The pull handle of a plug-in module turns about this pin, which joins it for good to a steel plate.

Requirements:
- Handle: 1.8 mm thick, with a 4.2 mm hole. It must swing freely through 45 degrees by its own weight, and must not come off.
- Plate: 1.5 mm thick, with a 2.6 mm hole, reachable from both sides at assembly.
- Room: 4.4 mm outward from the plate's outer face, 1.5 mm inward from its inner face, and 3 mm around the axis outside.
- Load: 85 N across the pin, at the handle's mid-thickness.
- Life: some hundred swings, indoors, without rust.
- Quantity: 100,000 a year.

Free swing and a permanent joint conflict if a plain rivet clamps the handle. A shoulder solves it: 4 mm in diameter and 1.9 mm long, it bears on the plate and leaves the 1.8 mm handle 0.1 mm of play.

The head, 5.6 x 0.9 mm, overlaps the handle's hole by 0.7 mm all round. The 2.5 mm tail passes through the plate and is upset to 3.8 x 0.6 mm behind it, within the inner room.

Cold heading in C10C suits this shape and volume. The steel is soft enough to stake, and zinc plating keeps off rust. Under 85 N the tail sees 85 / 4.9 = 17 MPa in shear, and the wider shoulder supports it against tilting.

The model, in CadQuery:

```python
"""Handle rivet, drawn set: z = 0 bears on the plate's outer face, and the tail is upset behind the plate. staked = False gives it as headed, with a straight tail."""

import cadquery as cq

PLAY = 0.1
LATCH_T = 1.5
LEVER_T = 1.8
RIVET_D = 4
RIVET_HEAD = (5.6, 0.9)
RIVET_R = 0.3
RIVET_TAIL = 2.5
RIVET_SET = (3.8, 0.6)
HANDLE_SHOULDER = LEVER_T + PLAY
shoulder = HANDLE_SHOULDER
headed = True
staked = True

tail = RIVET_SET[1] * (RIVET_SET[0] / RIVET_TAIL) ** 2
rivet = cq.Workplane("XY").circle(RIVET_D / 2).extrude(shoulder)
if headed:
    rivet = rivet.faces(">Z").workplane().circle(RIVET_HEAD[0] / 2).extrude(RIVET_HEAD[1])
rivet = rivet.faces(">Z").edges().fillet(RIVET_R)
rivet = rivet.union(
    cq.Workplane("XY").circle(RIVET_TAIL / 2).extrude(-(LATCH_T + (0 if staked else tail)))
)
if staked:
    rivet = rivet.union(
        cq.Workplane("XY", origin=(0, 0, -LATCH_T - RIVET_SET[1]))
        .circle(RIVET_SET[0] / 2)
        .extrude(RIVET_SET[1])
    )

result = rivet
```
